- In a robot vacuum's roller drive, this piece takes the motor's belt and drives the roller's gear.
- Datum: the drive case's inner floor. The cover lies at 12.4 mm.
- It turns on a fixed 2 mm steel pin at about 2,800 rpm.
- Belt: GT2, 2 mm pitch, 4 mm wide, 58 teeth, running from 7.0 to 11.0 mm. The motor's pulley has 16 teeth, is 29 mm away, and guides the belt on the cover's side only.
- Roller gear: acetal, module 0.6, 28 teeth, centre 12.3 mm away, from 0.6 to 4.6 mm; tip radius 8.8 mm.
- The whole drive must reduce about 5.4:1.
- Tooth force on the roller gear: 6 N running, 15.5 N at peak.
- Enclosed, with some fine dust.
- 60,000 a year.

The reduction is split between belt and gears. A 40-tooth pulley gives 40 / 16 = 2.5 and a 13-tooth pinion gives 28 / 13 = 2.15, together 5.4. Both are moulded as one PA6 piece, which wears well against the acetal gear.

The pinion's teeth are shifted outward to thicken their roots. At the peak, bending is about 15.5 / (3.7 × 0.6 × 0.3) = 23 MPa, and 9 MPa in normal running.

Between pinion and pulley is a flange, 27 mm across. It guides the belt on the side that the motor's pulley leaves open, and passes the roller gear with 0.8 mm to spare. The toothed face is 5.4 mm wide for a 4 mm belt. Behind it the pulley is hollowed out to avoid a thick, slow-cooling section.

The bore is 2.2 mm. A 3.6 mm thrust ring meets the case, and the gate lies 0.6 mm behind it on the pinion's end, so its stub does not bear on the floor.

CAD program (CadQuery, mm):

```python
"""Idler pulley. z = 0 is the drive case's outer face, 1.8 below its inner floor; +z points to the cover."""

import math
import cadquery as cq

THIN = 1.8  # cases and covers
DRAFT = 0.6
PIN_BORE = 2.2
LEAD_IN = 0.3
GEAR_SHIFT, GEAR_BACKLASH, PINION_TEETH = 0.3, 0.24, 13
GEAR_H = 10
GEAR_ROOM = 10.6
THRUST_RING, GATE_SINK = 3.6, 0.6  # the face that has the gate lies this far behind the thrust ring
GEAR_FOOT = THIN + (GEAR_ROOM - GEAR_H) / 2
DRIVE_H = 14.2
DRIVE_MODULE = 0.6
BELT_PITCH = 2
PULLEY_TEETH = (16, 40)


def polar(radius, angle):
    return radius * math.cos(math.radians(angle)), radius * math.sin(math.radians(angle))


def level(z):
    return cq.Workplane("XY", origin=(0, 0, z))


def gear(module, teeth, z0, z1):
    """Involute teeth of 20 degrees, one of them on +x. Pinions are shifted out and wheels in, so centres stay standard."""
    shift = GEAR_SHIFT if teeth <= PINION_TEETH else -GEAR_SHIFT
    pitch, pressure = module * teeth / 2, math.radians(20)
    base, tip, root = pitch * math.cos(pressure), pitch + module * (0.95 + shift), pitch - module * (1.25 - shift)
    involute = lambda a: math.tan(a) - a
    thick = module * (math.pi / 2 + 2 * shift * math.tan(pressure) - GEAR_BACKLASH / 2)
    half = lambda r: math.degrees(thick / (2 * pitch) + involute(pressure) - involute(math.acos(min(base / r, 1))))
    step = 360 / teeth
    outline = level(z0).moveTo(*polar(root, -half(root)))
    for k in range(teeth):
        rising, falling = ([polar(r, k * step + way * half(r)) for r in (root, (root + tip) / 2, tip)] for way in (-1, 1))
        if k:
            outline = outline.lineTo(*rising[0])
        outline = (
            outline.threePointArc(rising[1], rising[2])
            .lineTo(*falling[2])
            .threePointArc(falling[1], falling[0])
        )
    return outline.close().extrude(z1 - z0)


BELT_LAND = 0.254


def pulley_teeth(teeth, z0, z1):
    r = teeth * BELT_PITCH / (2 * math.pi) - BELT_LAND
    grooves = level(z0).polarArray(r - 0.1, 0, 360, teeth).circle(1.4 / 2).extrude(z1 - z0)
    return level(z0).circle(r).extrude(z1 - z0).cut(grooves)


web, top = 7.2, DRIVE_H - 0.3
floor = web + 1.8
slope = (top - floor) * math.tan(math.radians(DRAFT))

pocket = (
    cq.Workplane("XZ")
    .polyline([(6 / 2, top), (20.5 / 2, top), (20.5 / 2 - slope, floor), (6 / 2 + slope, floor)])
    .close()
    .revolve(360, (0, 0, 0), (0, 1, 0))
)

pulley = (
    gear(DRIVE_MODULE, PINION_TEETH, GEAR_FOOT + GATE_SINK, web)
    .union(level(GEAR_FOOT).circle(THRUST_RING / 2).extrude(GATE_SINK))
    .union(level(web).circle(27 / 2).extrude(1.3))
    .union(pulley_teeth(PULLEY_TEETH[1], web + 1.3, top))
    .cut(pocket)
    .cut(level(0).circle(PIN_BORE / 2).extrude(DRIVE_H))
    .faces("<Z")
    .edges(cq.selectors.RadiusNthSelector(0))
    .chamfer(LEAD_IN)
)

result = pulley
```
